- Closes the right end of a bench machine's console. It carries no controls.
- Datum: front of the 2 mm back panel, its lower edge, and the middle of this section; +x is outward.
- The centre section ends 77 mm inside the panel's outer end. Its side outline, to be continued, is (0, 0), (58, 0), (24, 116), (0, 128) as depth and height.
- A 2 mm top strip lies on the slope from (24, 116) to (0, 128). Its 2.9 × 9.5 mm tapping screw enters at x = −16.7, 13 mm up the slope.
- It is held from behind the panel with a driver. A post there blocks everything outward of x = 11, up to a height of 99 mm. Its foot reaches in to x = −2, with bolt heads up to 14 mm high. The turntable's rim blocks a driver between 78 and 98 mm high, across the whole width.
- Load: a hand leaning on it. Visible, wiped clean.
- 10 a year.

Ten a year rules out a mould, and the face is what people see. So this is a PETG shell, open at the back and printed with its sloping face on the bed. The face comes out flat and even.

It is 76.6 mm wide, which leaves a 0.4 mm seam to the centre section. Walls are 2.4 mm. Under the top strip the wall is 8 mm, because the strip's screw goes 7.5 mm into it.

The blocked corner decides the fixing. Two 10 mm bosses sit at the top, at x = ±31.8 and 104 mm high, where a driver passes over the post. A lower pair would put one screw behind the post, so there is a single boss in the middle, 18 mm up. Each has a 3.3 mm hole, 13 mm deep, for a thread-forming screw. Two 3 mm pegs near the top edge place the wing on the panel while the screws go in.

CAD program (build123d, mm):

```python
"""Right wing, drawn with its sloping face on z = 0. The origin is the middle of that face's lower edge, 58 mm in front of the back panel; y runs up the face, z out of it."""

from math import atan2, degrees
from build123d import *

PILOT = {2.9: 2.3, 4.2: 3.3}  # for thread-forming screws
CONSOLE_W = 346
BEZEL_W = 192
SEAM = 0.4
PANEL_T = 2
CONSOLE_DEPTH, CONSOLE_H, BROW_DEPTH, BROW_H, CONSOLE_WALL, BROW_WALL = 58, 128, 24, 116, 2.4, 8
WING_W = (CONSOLE_W - BEZEL_W) / 2 - SEAM
WING_X = (CONSOLE_W - WING_W) / 2
FACE_LEAN = degrees(atan2(CONSOLE_DEPTH - BROW_DEPTH, BROW_H))
BROW_SLOPE = degrees(atan2(CONSOLE_H - BROW_H, BROW_DEPTH))
BROW_SCREWS = (-118, -58, 58, 118)
BROW_SCREW_Y = 13
BOSS_IN, BOSS_Z, WING_BOSS_Z = 6.5, (34, 104), 18
PEG_D = 3
PEG_IN = 18
PEG_Z = 123.4
Y = Vector(0, 1, 0)
Z = Vector(0, 0, 1)
LOW, HIGH = (Align.CENTER, Align.CENTER, Align.MIN), (Align.CENTER, Align.CENTER, Align.MAX)


def at(x, y, z, axis=Z, side=None):
    """A place whose z points along axis, and whose x along side."""
    return Location(Plane(origin=(x, y, z), z_dir=axis, x_dir=side))


FACE = Pos(0, -CONSOLE_DEPTH, 0) * Rot(90 - FACE_LEAN, 0, 0)  # lower edge of the sloping face: y up the face, z out of it
BROW = Pos(0, -BROW_DEPTH, BROW_H) * Rot(BROW_SLOPE, 0, 0)  # front edge of the top
UPRIGHT = FACE.inverse()  # the console's own axes, seen from its face


def console_bosses(width):
    """A wing has one lower screw, in its middle, where a driver passes the rim post."""
    low, high = ([(s * (width / 2 - BOSS_IN), z) for s in (-1, 1)] for z in BOSS_Z)
    return high + (low if width == BEZEL_W else [(0, WING_BOSS_Z)])


def console_pegs(width):
    return [(s * (width / 2 - PEG_IN), PEG_Z) for s in (-1, 1)]


width = WING_W
brow_screws = [BROW_SCREWS[-1] - WING_X]

side = Plane(UPRIGHT * Plane.YZ.location)
with BuildSketch(side) as outline:
    Polygon((0, 0), (0, CONSOLE_H), (-BROW_DEPTH, BROW_H), (-CONSOLE_DEPTH, 0), align=None)
with BuildPart() as room:
    with BuildSketch(side):
        Polygon((0, CONSOLE_WALL), (0, CONSOLE_H), (-CONSOLE_DEPTH, CONSOLE_H), (-CONSOLE_DEPTH, CONSOLE_WALL), align=None)
    extrude(amount=width / 2 - CONSOLE_WALL, both=True)
    split(bisect_by=Plane.XY.offset(-CONSOLE_WALL), keep=Keep.BOTTOM)
    split(bisect_by=Plane(UPRIGHT * BROW).offset(-BROW_WALL), keep=Keep.BOTTOM)
    with Locations(*[UPRIGHT * at(x, 0, z, Y) for x, z in console_bosses(width)]):
        Cylinder(5, CONSOLE_DEPTH, align=HIGH, mode=Mode.SUBTRACT)
with BuildPart() as shell:
    extrude(outline.sketch, amount=width / 2, both=True)
    chamfer(shell.faces().sort_by(Axis.Z)[-1].edges().filter_by(Axis.Y), 0.6)
    add(room.part, mode=Mode.SUBTRACT)
    with Locations(*[UPRIGHT * at(x, 0, z, Y) for x, z in console_bosses(width)]):
        Cylinder(PILOT[4.2] / 2, 13, align=HIGH, mode=Mode.SUBTRACT)
    with Locations(*[UPRIGHT * at(x, 0, z, Y) for x, z in console_pegs(width)]):  # they place it on the back panel
        Cone(PEG_D / 2, PEG_D / 2 - 0.3, PANEL_T, align=LOW)
    with Locations(*[UPRIGHT * BROW * Pos(x, BROW_SCREW_Y, 0) for x in brow_screws]):
        Cylinder(PILOT[2.9] / 2, BROW_WALL, align=HIGH, mode=Mode.SUBTRACT)

result = shell.part
```
